Deck for the power board in a drone's tail, 300 a year, under a cover. Datum: frame centre; x across, y aft, in mm.

- It lies on two corner brackets, held by the frame's M5 bolts at (±104, 251), (±116, 260). Spring pins of 6 are driven through at (±104, 265), (±128, 251).
- A beam 3 lower has M3 threads at (±64, 249).
- The board's press-in posts, 4.2 in diameter: (±130, 291.5), (±130, 346.5), (0, 291.5).
- Plugs of 12 hang through the deck at |x| 56.5 to 114.5, y 304.5 and 333.5.
- An arm carrier 83 wide rises through its plane from y 313.
- Cover screws of 3.5 at (±100, 358).
- The rear battery's back is at y 210; its foot tapers in by 2.8 all round. Put in the wrong way round, it stands 7 further aft, and must then be stopped.
- Room: |x| up to 143, where screw heads stand on the brackets, and y up to 368. The cover's rear corners are rounded, inside to a radius of 50 about (±115, 318).

Everything here is holes and cut-outs in one plane, so a flat laser-cut sheet does it, 2 mm 5052, anodised. It needs no bends.

Two windows of 74 x 48 mm let the rows of plugs through, with 2 mm or more round the outer ones. A notch 88 mm wide, from y 304, clears the rising arm carrier.

The holes for the spring pins are 6.5 mm. A pin of 6 measures 6.4 to 6.7 mm before it is driven, so the thickest rub in the deck on their way down. Once flush, they are held at 6 mm by the brackets' holes and don't grip the deck. The M5 bolts clamp the deck, and two M3 screws with 3 mm spacers tie it to the lower beam.

The front edge has a tongue 152 mm wide that ends at y 211.5. A battery the right way round passes it by 1.5 mm. Turned round, its foot overlaps the tongue by 2.7 mm and lands on the deck, before its plug can meet anything.

The part in build123d (millimetres):

```python
"""Tail deck; z is up from its underside, which lies 33 above the frame's centre."""

from build123d import *

CLEAR = {3: 3.4, 4: 4.5, 5: 5.5, 6: 6.6}
BOTH = (1, -1)
CORNERS = ((1, -1), (1, 1), (-1, 1), (-1, -1))
BEAM_W = 30
BEAM_X, FRAME_Y = 154, 273
BEAM_IN = BEAM_X - BEAM_W / 2
END_BEAM_Y = FRAME_Y - BEAM_W / 2
END_PINS = [(104, END_BEAM_Y + 7), (128, END_BEAM_Y - 7)]  # they carry an arm's moment, 2.4 kN each
END_BOLTS = [(104, END_BEAM_Y - 7), (116, END_BEAM_Y + 2)]  # clear of the roots and outer edges of the brackets' cheeks, which lie over and under the beam; the stress is highest there
SHEET = 2
DECK_SCREWS = [(side * 64, 249) for side in BOTH]  # through spacers into the end beams
DECK_PIN_HOLE = 6.5  # the frame pins are driven flush with the decks, so that their tapers lie outside both cheeks
PACK_T = 95
BAY_Y, PACK_OFFSET = 23, 139.5
TONGUE_GAP = 1.5  # of the tail deck to the rear pack; turned round, the pack stands 7 further back and lands on the deck
TAIL_FROM = 231
TAIL_NOTCH = [(76, 220), (76, 250), (45, 281)]
TAIL_BOSSES = [(side * 100, 358) for side in BOTH]
BOARD_Y = 319
BOARD_HOLES = [(x * 130, y * 27.5) for x, y in CORNERS] + [(0, -27.5)]
PAD_FROM = 56.5
PAD_PITCH = 14.5
PAD_X = {kind: PAD_FROM + k * PAD_PITCH for k, kind in enumerate(("end", "pack", "pack twin", "front", "rear"))}
DECK_WINDOW = (PAD_X["pack twin"], BOARD_Y, 74, 48)


def outline(points, radius=0):
    """A polygon, counter-clockwise, with its corners rounded."""
    area = sum(a[0] * b[1] - a[1] * b[0] for a, b in zip(points, points[1:] + points[:1]))
    with BuildSketch(mode=Mode.PRIVATE) as shape:
        Polygon(*(points if area > 0 else points[::-1]), align=None)
        if radius:
            fillet(shape.vertices(), radius)
    return shape.sketch


def mirrored(points):
    """Completes the +x half of an outline."""
    return points + [(-x, y) for x, y in points[::-1] if x]


def holes_in(places, d):
    with Locations(places):
        Circle(d / 2, mode=Mode.SUBTRACT)


def deck_plan(edge, window, small_holes):
    x, y, w, h = window
    with BuildSketch(mode=Mode.PRIVATE) as plan:
        add(outline(mirrored(edge), 4))
        with Locations([(side * x, y) for side in BOTH]):
            RectangleRounded(w, h, 6, mode=Mode.SUBTRACT)
        for places, d in ((END_BOLTS, CLEAR[5]), (END_PINS, DECK_PIN_HOLE)):
            holes_in([(side * x, y) for x, y in places for side in BOTH], d)
        for places, d in [(DECK_SCREWS, CLEAR[3])] + small_holes:
            holes_in(places, d)
    return plan.sketch


tongue = [(TAIL_NOTCH[0][0], y) for y in (BAY_Y + PACK_OFFSET + PACK_T / 2 + TONGUE_GAP, TAIL_FROM - 2)]
with BuildPart() as deck:
    extrude(deck_plan(tongue + [(BEAM_IN - 1, TAIL_FROM - 2), (BEAM_IN - 1, 352), (118, 365), (44, 365), (44, 304)], DECK_WINDOW,
                      [(TAIL_BOSSES, 4), ([(x, BOARD_Y + y) for x, y in BOARD_HOLES], 4.2)]), amount=SHEET)

result = deck.part
```
